Job: turn the front cross shaft of a robot's lift when a drive rod pulls. 300 a year, indoors.

Datum: the shaft's axis, and plane A, square to it, where the rod's bush flange bears on the lever.

- Shaft: hexagon, 25.4 mm across flats. One flat has a locating hole, 4.1 mm wide and 3.5 deep, 13 mm behind A
- Rod pin: 50 mm from the axis. Seen from behind A, it stands 130° counter-clockwise from that flat's normal
- The pin is a shoulder screw: shoulder 12 × 25.2, thread M10 × 16; 15.2 mm of shoulder must stand out of A
- Rod pull up to 5.1 kN; shaft torque up to 225 N m; swing 74°
- Two inductive switches (2 mm range) face the lever from 27 mm behind A, at radius 30. At each end of the swing one stands 34° beyond the arm's line, and must be covered only near that end

The switches set the thickness. Their faces stand 27 mm behind plane A, so a lever 26 mm thick leaves a 1 mm gap. The same thickness takes the pin: a bored seat 12 × 10 carries its bending, and 16 mm of M10 thread remain behind it.

The hexagon hole is 25.5 across flats. At 225 N m its six flats, 26 mm long, see about 80 MPa towards their corners. An M6 thread meets the marked flat, so that a dog-point screw can stand in the shaft's hole and fix the lever's place.

The outline is a 46 mm hub joined by straight flanks to a 26 mm end. That leaves 8 mm outside the hexagon's corners and 7 mm round the pin's seat. The flanks also work the switches: at each end of the swing one covers its switch's middle by 1.5 mm.

It is milled from C45 flat bar, and the hexagon is broached.

The model, in build123d:

```python
"""Drive lever."""

import math
from build123d import *

SHAFT_HEX = 25.4
HEX_PLAY = 0.1
LEVER_HUB = 46
EYE_D = 28
EYE_PIN = 12
EYE_THREAD = 10
EYE_SUNK = 10
CRANK_T = 26
DRIVE_ARM = 50
DRIVE_ARM_ANGLE = 130
UP, DOWN = (0, 0, 1), (0, 0, -1)


def polar(radius, degrees, about=(0, 0)):
    return about[0] + radius * math.cos(math.radians(degrees)), about[1] + radius * math.sin(math.radians(degrees))


def turned(profile, places=((0, 0, 0),), along=UP, mode=Mode.ADD):
    """Revolves the profile [(diameter, height), ...] about the way along, at each place."""
    with BuildPart() as body:
        with BuildSketch(Plane.XZ):
            Polygon(*[(d / 2, h) for d, h in profile], align=None)
        revolve(axis=Axis.Z)
    add([Plane(place, z_dir=along) * body.part for place in places], mode=mode)


def rod(d, length, places=((0, 0, 0),), along=UP, mode=Mode.ADD):
    turned([(0, 0), (d, 0), (d, length), (0, length)], places, along, mode)


def drilled(d, depth, places, along=DOWN):
    rod(d, depth, places, along, Mode.SUBTRACT)


def seat(d, depth, places, along=DOWN, lead=0.5, mode=Mode.SUBTRACT):
    """A bore with a lead-in chamfer."""
    turned([(0, 0), (d + 2 * lead, 0), (d, lead), (d, depth), (0, depth)], places, along, mode)


def hull(circles):
    """The outline that a band takes round circles [(x, y, diameter), ...], given counter-clockwise."""
    touches = []
    for (x0, y0, d0), (x1, y1, d1) in zip(circles, circles[1:] + circles[:1]):
        out = math.degrees(math.atan2(y1 - y0, x1 - x0) - math.acos((d0 - d1) / 2 / math.hypot(x1 - x0, y1 - y0)))
        touches += [polar(d0 / 2, out, (x0, y0)), polar(d1 / 2, out, (x1, y1))]
    with BuildSketch() as outline:
        Polygon(*touches, align=None)
        for x, y, d in circles:
            with Locations((x, y)):
                Circle(d / 2)
    return outline.sketch


def drive_lever_outline():
    return hull([(0, 0, LEVER_HUB), (*polar(DRIVE_ARM, DRIVE_ARM_ANGLE), EYE_D - 2)])


def hexagon_hub(thickness, screw_side):
    """The hole for the cross shaft, and a set screw's thread on one of its flats."""
    with BuildSketch() as hexagon:
        RegularPolygon((SHAFT_HEX + HEX_PLAY) / 2, 6, major_radius=False, rotation=30)
    extrude(hexagon.sketch, thickness, mode=Mode.SUBTRACT)
    drilled(6, LEVER_HUB / 2, [(0, 0, thickness / 2)], (screw_side, 0, 0))


with BuildPart() as lever:
    extrude(drive_lever_outline(), CRANK_T)
    hexagon_hub(CRANK_T, 1)
    drilled(EYE_THREAD, CRANK_T, [(*polar(DRIVE_ARM, DRIVE_ARM_ANGLE), 0)], UP)
    seat(EYE_PIN, EYE_SUNK, [(*polar(DRIVE_ARM, DRIVE_ARM_ANGLE), 0)], UP)

result = lever.part
```
